The belt room in a robot's forearm is closed by a cast cover, and the joint needs a seal against dust, splashes and traces of grease. Order quantity: 400 a year.

Coordinates are from the wrist axis, x forward, z up. The flat face has corners (x, z, radius): (−246, 13, 8), (−140, 20, 200), (52, 63, 50), (52, −50, 50), (−100, −58, 200), (−205, −80, 60), (−246, −80, 8). The cover's rim bears from 1.6 to 6 mm inside that edge.

Eight M3 screws pass at (−237, 4), (−150, 11), (−66, 28), (35, 25), (35, −25), (−52, −47), (−122, −54), (−237, −71), under cover bosses that taper to Ø11.5 at the gasket. On each sits a steel ring, Ø6 and 1.2 mm high, which fixes the gap. The cover comes off whenever the belt is serviced.

Steel rings set the gap at 1.2 mm, so the sheet's thickness decides the squeeze. 1.5 mm NBR is pressed by 20%, enough to close small unevenness in two milled faces, and the screws can't crush it further. NBR also stands the grease.

I follow the cover's rim exactly: a band 4.4 mm wide, from 1.6 to 6 mm inside the edge. As cut, the band doesn't stand out past the rim. Squeezed to 1.2 mm it spreads to about 5.5 mm, so some 0.5 mm of rubber bulges out on each side. On the outside that still ends 1 mm within the flat face's edge.

A loose band this narrow would wander while the cover goes on. So at each screw it grows an eye with a 6 mm hole and 2.8 mm of rubber round it. The eyes hold the rings in place and, at 11.6 mm across, match the 11.5 mm ends of the bosses.

It is laser-cut from flat sheet, which needs no die at 400 a year.

The part in FreeCAD (millimetres):

```python
"""Side gasket, drawn flat: X and Y here are the brief's x and z, and Z runs through the sheet toward the cover."""

import math

import FreeCAD as App
import Part
from FreeCAD import Vector

GASKET_SHEET, GASKET_BAND = 1.5, (1.6, 6)  # the rubber squeezed into the gap that the spacers leave
GASKET_EYE = 2.8  # rubber round each spacer
CHEEK_R = 52
CHEEK = [(-246, 13, 8), (-140, 20, 200), (CHEEK_R, 63, 50), (CHEEK_R, -50, 50), (-100, -58, 200), (-205, -80, 60), (-246, -80, 8)]
BOLT_SIZE = 3
BOLT_SPOTS = ((-237, 4), (-150, 11), (-66, 28), (35, 25), (35, -25), (-52, -47), (-122, -54), (-237, -71))


def outline(corners):
    """A face through corners (u, v, r), each rounded to r."""
    points = [Vector(u, v, 0) for u, v, r in corners]
    cuts = []
    for k, (p, (u, v, r)) in enumerate(zip(points, corners)):
        a = (points[k - 1] - p).normalize()
        b = (points[(k + 1) % len(points)] - p).normalize()
        half = a.getAngle(b) / 2
        leg = r / math.tan(half)
        middle = p + (a + b).normalize() * (r / math.sin(half) - r)
        cuts.append((p + a * leg, middle, p + b * leg))
    edges = []
    for (start, middle, end), after in zip(cuts, cuts[1:] + cuts[:1]):
        edges.append(Part.Arc(start, middle, end).toShape())
        if (after[0] - end).Length > 1e-6:
            edges.append(Part.LineSegment(end, after[0]).toShape())
    return Part.Face(Part.Wire(edges))


def inset(corners, by):
    """The same rounded outline, moved inward."""
    points = [Vector(u, v, 0) for u, v, r in corners]
    hand = math.copysign(1, sum(p.cross(q).z for p, q in zip(points, points[1:] + points[:1])))
    moved = []
    for k, (p, (u, v, r)) in enumerate(zip(points, corners)):
        a = (p - points[k - 1]).normalize()
        b = (points[(k + 1) % len(points)] - p).normalize()
        q = p + Vector(-a.y - b.y, a.x + b.x, 0) * (hand * by / (1 + a.dot(b)))
        moved.append((q.x, q.y, max(r - math.copysign(1, hand * a.cross(b).z) * by, 2)))
    return moved


def prism(corners, length):
    """An outline drawn out along Z."""
    return outline(corners).extrude(Vector(0, 0, length))


spacer = 2 * BOLT_SIZE

eyes = []
holes = []
for x, y in BOLT_SPOTS:
    # the eye's seam is turned outward, clear of the opening's wall
    eye = Part.makeCylinder(spacer / 2 + GASKET_EYE, GASKET_SHEET)
    eye.rotate(Vector(0, 0, 0), Vector(0, 0, 1), math.copysign(60, y))
    eye.translate(Vector(x, y, 0))
    eyes.append(eye)
    holes.append(Part.makeCylinder(spacer / 2, GASKET_SHEET + 2, Vector(x, y, -1)))

opening = prism(inset(CHEEK, GASKET_BAND[1]), GASKET_SHEET).cut(eyes)
gasket = prism(inset(CHEEK, GASKET_BAND[0]), GASKET_SHEET).cut(opening).cut(holes)

result = gasket
Part.show(result)
```
